The rotor of a two-phase stepper motor is built from four packs of toothed sheets. Design the sheet that ends a pack; its outline serves the whole pack.

From the shaft axis outward:
- shaft seat, 18.03 mm in diameter, on which the pack is pressed and which carries its torque;
- five pegs on the sheet before, 2.52 mm wide and 0.25 mm high, on a 15 mm radius at 72°;
- a ring magnet or spacer bonded to the end face, up to 50 mm in diameter, which needs that face flat;
- stator bore, 52.16 mm, with 0.08 mm of air to keep.

The motor's full step is 1.8°. Each pack gives a quarter of 5 N m, and the top speed is 2,400 rpm. With four per motor, we need 80,000 a year.

Two phases make four steps per tooth, so a 1.8° step needs 360 / 7.2 = 50 teeth.

The sheet is stamped from 0.5 mm M400-50A. Its finished diameter is 52 mm, which leaves the 0.08 mm gap; the rim is ground to it once the packs are on the shaft. A sheet stamped at 52 mm would have no stock for that: every 0.01 mm ground off a side would widen the gap by an eighth. The die therefore cuts the rim at 52.2 mm, as the model shows it, which leaves 0.1 mm a side to grind. Half-round gaps of 1 mm radius part the teeth, which are about 1.3 mm wide at the rim. Their roots lie at 50 mm, the diameter of the magnet, so no part of the magnet's face lies over the gaps.

The 18 mm bore is nominally 0.03 mm smaller than the seat. That press fit carries the pack's 1.25 N m without a key.

Five plain 2.5 mm holes take the pegs of the sheet before. The pegs fill half the thickness, so the end face stays flat for bonding and the die can part one pack from the next. The 72° spacing is ten tooth pitches, so every hole stands alike to the teeth.

The model, in FreeCAD:

```python
"""Rotor end sheet."""

import FreeCAD as App
import Part
from FreeCAD import Vector

SHEET_T = 0.5
ROTOR_D = 52  # finished
RIM_STOCK = 0.1  # a side, ground off once the packs are on the shaft
TOOTH_GAP_D = 2  # half-round gaps between the teeth of stator and rotor, centred on the rotor's finished rim
DIMPLE_D = 2.5  # half-sheared pegs, which the die presses into the pits of the next sheet
ROTOR_DIMPLE_R = 15
ROTOR_DIMPLES = 5
ROTOR_TEETH = 50
CORE_BORE = 18

ORIGIN = Vector(0, 0, 0)
AXIS = Vector(0, 0, 1)


def rotor_outline():
    # The seam of the rim lies in a tooth gap, so that every tooth tip is one face
    rim = Part.makeCylinder(ROTOR_D / 2 + RIM_STOCK, SHEET_T).rotated(ORIGIN, AXIS, 0.5 * 360 / ROTOR_TEETH)
    bore = Part.makeCylinder(CORE_BORE / 2, SHEET_T)
    gap = Part.makeCylinder(TOOTH_GAP_D / 2, SHEET_T, Vector(ROTOR_D / 2, 0, 0))
    gaps = [gap.rotated(ORIGIN, AXIS, (k + 0.5) * 360 / ROTOR_TEETH) for k in range(ROTOR_TEETH)]
    return rim.cut([bore] + gaps)


outline = rotor_outline()
dimple = Part.makeCylinder(DIMPLE_D / 2, SHEET_T, Vector(ROTOR_DIMPLE_R, 0, 0))
dimples = [dimple.rotated(ORIGIN, AXIS, k * 360 / ROTOR_DIMPLES) for k in range(ROTOR_DIMPLES)]

sheet = outline.cut(dimples)

result = sheet.removeSplitter()
Part.show(result)
```
